Design the belly cover that keeps rain and sun off a quadcopter's electronics; it carries no flight load. Datum: centre, at the height of the arms' axes.

- The upper cover meets it there, with a 1 mm foam-sealed gap. Shared outline, one quarter: corners (113, 48), (132, 70), (83, 119), radii 14, 8, 10.
- Four arms leave at the diagonals through grommets that need 35 mm holes.
- The frame plate's underside is at z −20. M3 posts end at z −45 at (±30, ±60).
- Hexagon hangers, 8.1 mm over corners, pass down at (±60, ±34). Cables need a 35 mm grommet hole at (0, −50).
- Leg heads, 129 mm wide, rise to z −25 outside |y| = 89.8. Their 8 mm spacers pass up at (±36, ±98) and (±36, ±109).
- On the +y wall: M3 screws at x 0, z −13.5 and −6.5; a 5 mm cable hole at x 24, z −12.

200 a year. Any mould must open straight, without sliding cores.

ASA suits a part that lives in the sun, and moulding gives a curved belly in one piece. Walls are 2 mm with 1 degree of draft.

The tool's straight pull decides the openings. Because the seam lies at the arms' axes, each arm hole is only a half-round notch in the upper edge and releases upward. The three holes in the +y wall can't be moulded that way, so they are drilled in a jig.

The belly's outside is at z −48. Its inside would stop 1 mm short of the posts, so four low bosses, 12 mm across, fill that gap and the screws don't bend the floor. The sides slope up toward the edges.

Two recesses make room for the leg heads. Their roofs lie between z −24 and −22, clear of the heads below and the frame plate above. Holes of 8.6 mm pass the spacers, and 8.8 mm holes pass the hangers, so neither loads the shell.

The model, in CadQuery:

```python
"""Lower shell."""

import math
import cadquery as cq

CLEAR3 = 3.4
PLATE_T = 2
ARM_Z = 388
ARM_ANGLES = (45, 135, 225, 315)
CLAMP_H = 18
SHELL_PLAN = [(113, 48, 14), (132, 70, 8), (83, 119, 10)]  # a quarter: x, y, corner radius
SHELL_X, SHELL_Y, SHELL_T, SEAM, DRAFT = SHELL_PLAN[0][0], SHELL_PLAN[2][1], 2, 1, 1
CORNER_R = sum(SHELL_PLAN[2][:2]) / math.sqrt(2)
BELLY_Z, BELLY_Y, CHINE_Z, BELLY_EDGE = -48, 85, -25, 7
RECESS_X, RECESS_Y, RECESS_Z = 66, 89, -24
GROMMET_HOLE = 35
FEED_AT = (0, -50)
FEED_D = 35
GPS_HOLE = (24, -12, 5)
FLOOR_Z = ARM_Z - CLAMP_H  # upper face of the bottom plate
BAY_HANGERS = (60, 34)
SHELL_POSTS = (30, 60)
SHELL_POST_L = 25
HEAD_SCREW_X = 36
HEAD_ROWS = (109, 98)
FOOT_Z = 371
FOOT_SCREWS = (3.5, 10.5)


def four(x, y):
    return [(x, y), (-x, y), (-x, -y), (x, -y)]


def at(z):
    return cq.Workplane("XY", origin=(0, 0, z))


def rounded_plan(quarter, inset=0):
    """An outline that is symmetric both ways, from the (x, y, radius) corners of one quarter."""
    half = quarter + [(-x, y, r) for x, y, r in reversed(quarter)]
    corners = half + [(-x, -y, r) for x, y, r in half]
    points = [cq.Vector(x, y, 0) for x, y, r in corners]
    plan = cq.Face.makeFromWires(cq.Wire.makePolygon(points, close=True))
    for x, y, r in corners:
        corner = cq.selectors.NearestToPointSelector((x, y, 0)).filter(plan.Vertices())
        plan = plan.fillet2D(r, corner)
    outline = plan.outerWire()
    return outline.offset2D(-inset)[0] if inset else outline


def belly_form(inset):
    rise = (CHINE_Z - BELLY_Z) / (SHELL_Y - BELLY_Y)
    form = (
        cq.Workplane(obj=rounded_plan(SHELL_PLAN, inset))
        .translate((0, 0, -SEAM / 2))
        .toPending()
        .extrude(BELLY_Z - 1, taper=DRAFT)
    )

    side = [(BELLY_Y, BELLY_Z), (SHELL_Y + 10, CHINE_Z + 10 * rise), (SHELL_Y + 10, 10)]
    keel = (
        cq.Workplane("YZ", origin=(-2 * SHELL_X, 0, 0))
        .polyline(side + [(-y, z) for y, z in reversed(side)])
        .close()
    )
    if inset:
        keel = keel.offset2D(-inset)
    keel = keel.extrude(4 * SHELL_X).edges("|X and <Z").fillet(24 - inset)

    form = (
        form.intersect(keel)
        .faces()
        .filter(lambda f: abs(f.normalAt().z) < 0.03)
        .edges()
        .filter(lambda e: e.BoundingBox().zmax < CHINE_Z / 2)
        .fillet(BELLY_EDGE - inset)
    )

    recess = (
        cq.Sketch()
        .rect(2 * (RECESS_X + inset), 40 + 2 * inset)
        .vertices()
        .fillet(3 + inset)
        .reset()
    )
    return (
        form.copyWorkplane(at(RECESS_Z + inset))
        .pushPoints([(0, RECESS_Y + 20), (0, -RECESS_Y - 20)])
        .placeSketch(recess)
        .cutBlind(-30, taper=-DRAFT)
    )


HEAD_MOUNTS = [p for y in HEAD_ROWS for p in four(HEAD_SCREW_X, y)]
SHELL_POST_FOOT = FLOOR_Z - PLATE_T - SHELL_POST_L
MAST_HOLES = [(0, FOOT_Z + z - ARM_Z, CLEAR3) for z in FOOT_SCREWS] + [GPS_HOLE]  # x, z, diameter
drilled = True

shell = belly_form(0).cut(belly_form(SHELL_T))

# bosses and holes underneath
shell = (
    shell.copyWorkplane(at(BELLY_Z))
    .pushPoints(four(*SHELL_POSTS))
    .circle(6)
    .extrude(SHELL_POST_FOOT - ARM_Z - BELLY_Z)
    .copyWorkplane(at(BELLY_Z))
    .pushPoints(four(*SHELL_POSTS))
    .circle(CLEAR3 / 2)
    .cutBlind(10)
    .copyWorkplane(at(BELLY_Z))
    .pushPoints(four(*BAY_HANGERS))
    .circle(4.4)
    .cutBlind(10)
    .copyWorkplane(at(BELLY_Z))
    .pushPoints([FEED_AT])
    .circle(FEED_D / 2)
    .cutBlind(10)
)

shell = shell.cut(at(RECESS_Z + 1 - 2.2 / 2).pushPoints(HEAD_MOUNTS).circle(4.3).extrude(2.2))

arm_hole = cq.Workplane("YZ", origin=(CORNER_R - 5, 0, 0)).circle(GROMMET_HOLE / 2).extrude(10)
for a in ARM_ANGLES:
    shell = shell.cut(arm_hole.rotate((0, 0, 0), (0, 0, 1), a))

for x, z, d in MAST_HOLES if drilled else []:
    shell = shell.cut(cq.Workplane("XZ", origin=(x, SHELL_Y + 5, z)).circle(d / 2).extrude(10))

result = shell
```
